One pattern serves as both side plates of an 18 kg underwater vehicle: 24 a year, in sea water. The plates stand 230 mm apart and are its feet. Places are (x forward, z above floor), in mm.

- Ten 18 mm square bars, two M4 each at ±4.5 on a diagonal ("/" rises forward): (-331,211)/, (-308,54)\, (-57,14)/, (79,13)\, (388,85)/, (388,178)\, (231,217)\, (231,102)\, (-231,210)/, (-231,95)/.
- M5 screws: (-145,111), (-123,101), (137,111), (159,101), (-8,264), (8,255), (±8,106); also (±8,206), without nuts.
- Camera pods at (119,321), (358,129), (127,43): bosses 30 × 34, 10 long, corners R10, four M5 rods on a 52 square. The second (34 along x) slides out forward; the others stand 34 along z, and the third slides out downward.
- Water jets, 72 mm across, cross at (0,46) and (0,328).
- Cable plugs, 15.5 across, pass through.
- A hook pulls 440 N astern on an edge from (-313,185) to (-316,208).

The plate ties every unit together and should weigh nothing in water. Polypropylene at 0.9 g/cm³ does that, and a router cuts the whole outline from 10 mm sheet, flush with the pods' bosses.

Nine windows lighten it and let the cable plugs through. Their corners are rounded by 4 mm or more for the cutter. An arch 100 mm wide and 88 mm high keeps the plate out of the lower water jet, and its top edge dips below the upper one.

The hook's edge belongs to a stern post about 27 mm wide. With 440 N placed 23 mm from the upper end of a 157 mm window, the post bends at 440 × 23 × 134 / 157 / 1206 = 7 MPa.

The pods' seats are 0.3 mm larger than the bosses. Two of them run out to the edge, so that those pods slide free once their rods are drawn. Bar screws get 4.5 mm holes and the M5 screws 5.5 mm, except the pair at z = 206, which is tapped in the plate.

CAD program (CadQuery, mm):

```python
"""Side plate, drawn lying flat: x points forward, y is the height above the floor (the brief's z), and the thickness runs along z."""

import cadquery as cq

CLEAR = {2: 2.4, 3: 3.4, 4: 4.5, 5: 5.5, 10: 10.2, 16: 16.5}
PLATE_T = 10
BAR_HOLE = 4.5
HEAVE_BAR_X, HEAVE_BAR_DROP = 231, 115
AFT_BAR_Z, FORE_BAR_Z = 210, 217
TETHER_BAR = (-331, 211, 1)
TRIM_BARS = [(-308, 54, -1), (-57, 14, 1), (79, 13, -1)]
CROSS_BARS = [(388, 85, 1), (388, 178, -1)]
THRUSTER_BARS = [(HEAVE_BAR_X, FORE_BAR_Z, -1), (HEAVE_BAR_X, FORE_BAR_Z - HEAVE_BAR_DROP, -1), (-HEAVE_BAR_X, AFT_BAR_Z, 1), (-HEAVE_BAR_X, AFT_BAR_Z - HEAVE_BAR_DROP, 1)]
BARS = [TETHER_BAR, *TRIM_BARS, *CROSS_BARS, *THRUSTER_BARS]
TOP_POD, NOSE_POD, BELLY_POD = (119, 321), (358, 129), (127, 43)
ROD_SQUARE = 52
KEY_LONG, KEY_WIDE, KEY_R, KEY_PLAY = 34, 30, 10, 0.3  # a pod cap's boss, whose flats its seat in the plate keeps from turning
EAR_R, NOSE_X, ARCH_Z = 45, 399, 88
PLATE_OUTLINE = [
    (-344, 243, 8), (-331, 40, 20), (-336, 0, 16), (-298, 0, 16), (-297, 33, 5), (-39, 0, 4), (-39, ARCH_Z, 15), (61, ARCH_Z, 20), (61, 0, 15),
    (160, 0, 20), (246, 22, 12), (258, 0, 16), (288, 0, 18), (293, 39, 6), (NOSE_X, 69, 10), (NOSE_X, 207, 8),
    (TOP_POD[0] + EAR_R, 296, 14), (TOP_POD[0] + EAR_R, TOP_POD[1] + EAR_R, EAR_R - 1), (TOP_POD[0] - EAR_R, TOP_POD[1] + EAR_R, EAR_R - 1), (TOP_POD[0] - EAR_R, 293, 14),
    (37, 290, 14), (15, 275, 30), (-15, 275, 30), (-37, 290, 14)]
PLATE_WINDOWS = [
    [(-317, 220, 12), (-298, 63, 12), (-244, 54, 12), (-251, 230, 12)],
    [(-219, 220, 12), (-215, 122, 12), (-58, 122, 12), (-58, 163, 12)],
    [(-213, 89, 12), (-212, 49, 12), (-66, 30, 12), (-62, 91, 12)],
    [(-129, 253, 12), (-129, 219, 12), (-15, 186, 12), (-15, 265, 12)],
    [(15, 266, 12), (15, 186, 12), (72, 186, 30), (146, 240, 12), (146, 266, 12)],
    [(84, 162, 12), (84, 124, 12), (220, 124, 12), (220, 247, 12)],
    [(140, 91, 4), (165, 72, 20), (172, 36, 16), (221, 46, 14), (221, 92, 14)],
    [(246, 232, 12), (246, 128, 12), (316, 130, 14), (322, 166, 12), (346, 176, 10), (352, 198, 12)],
    [(246, 99, 14), (246, 55, 16), (325, 80, 10), (325, 102, 6)]]
HULL_Z = 187
HULL_MID_X = 7
SADDLE_PITCH = 282
SADDLE_X = [HULL_MID_X - SADDLE_PITCH / 2, HULL_MID_X + SADDLE_PITCH / 2]
SADDLE_HOLES = [(-11, -76), (11, -86)]
FOOT = 43
BRACKET_HOLES = [(u, v) for v in (-50, 50) for u in (-8, 8)]
SURGE_Z = 156
UPPER_SWAY_Z = 328
UPPER_BRIDGE_Z = UPPER_SWAY_Z - FOOT
UPPER_BRIDGE_HOLES = [(-8, 21), (8, 30)]
BOARD_MARGIN = 5


def corner_holes(size, margin=BOARD_MARGIN):
    """The four corners of a rectangle about its centre, each moved in by the margin."""
    return [(u * (size[0] / 2 - margin), v * (size[1] / 2 - margin)) for u in (-1, 1) for v in (-1, 1)]


def around(centre, offsets):
    return [(centre[0] + u, centre[1] + v) for u, v in offsets]


BAR_SCREWS = [(x + k * BAR_HOLE, z + k * way * BAR_HOLE) for x, z, way in BARS for k in (-1, 1)]
SADDLE_SCREWS = [hole for x in SADDLE_X for hole in around((x, HULL_Z), SADDLE_HOLES)]
UPPER_BRIDGE_SCREWS = [(u, UPPER_BRIDGE_Z - down) for u, down in UPPER_BRIDGE_HOLES]
BRACKET_SCREWS = around((0, SURGE_Z), BRACKET_HOLES)  # the upper two are tapped in the plate
TIE_RODS = [hole for pod in (TOP_POD, NOSE_POD, BELLY_POD) for hole in around(pod, corner_holes((ROD_SQUARE, ROD_SQUARE), 0))]


def rounded(corners):
    """A polygon through (u, v), each corner rounded by its third number."""
    points = [(u, v) for u, v, _ in corners]
    sketch = cq.Sketch().polygon([*points, points[0]])
    for u, v, radius in corners:
        sketch = sketch.reset().vertices(cq.selectors.NearestToPointSelector((u, v, 0))).fillet(radius)
    return sketch.reset()


def pod_seats():
    seat, corner = KEY_WIDE + KEY_PLAY, KEY_R + KEY_PLAY / 2
    open_length = 2 * ROD_SQUARE + KEY_LONG + KEY_PLAY
    return (
        cq.Workplane("XY")
        .moveTo(*TOP_POD).rect(seat, KEY_LONG + KEY_PLAY)
        # these seats are open to the edge
        .moveTo(NOSE_POD[0] + ROD_SQUARE, NOSE_POD[1]).rect(open_length, seat)
        .moveTo(BELLY_POD[0], BELLY_POD[1] - ROD_SQUARE).rect(seat, open_length)
        .extrude(PLATE_T)
        .edges("|Z").fillet(corner)
    )


PLATE_HOLES = {CLEAR[4]: BAR_SCREWS, CLEAR[5]: SADDLE_SCREWS + UPPER_BRIDGE_SCREWS + BRACKET_SCREWS[:2] + TIE_RODS, 5: BRACKET_SCREWS[2:]}

plate = cq.Workplane("XY").placeSketch(rounded(PLATE_OUTLINE)).extrude(PLATE_T)
for window in PLATE_WINDOWS:
    plate = plate.cut(cq.Workplane("XY").placeSketch(rounded(window)).extrude(PLATE_T))
plate = plate.cut(pod_seats())
for d, places in PLATE_HOLES.items():
    plate = plate.cut(cq.Workplane("XY").pushPoints(places).circle(d / 2).extrude(PLATE_T))

result = plate
```
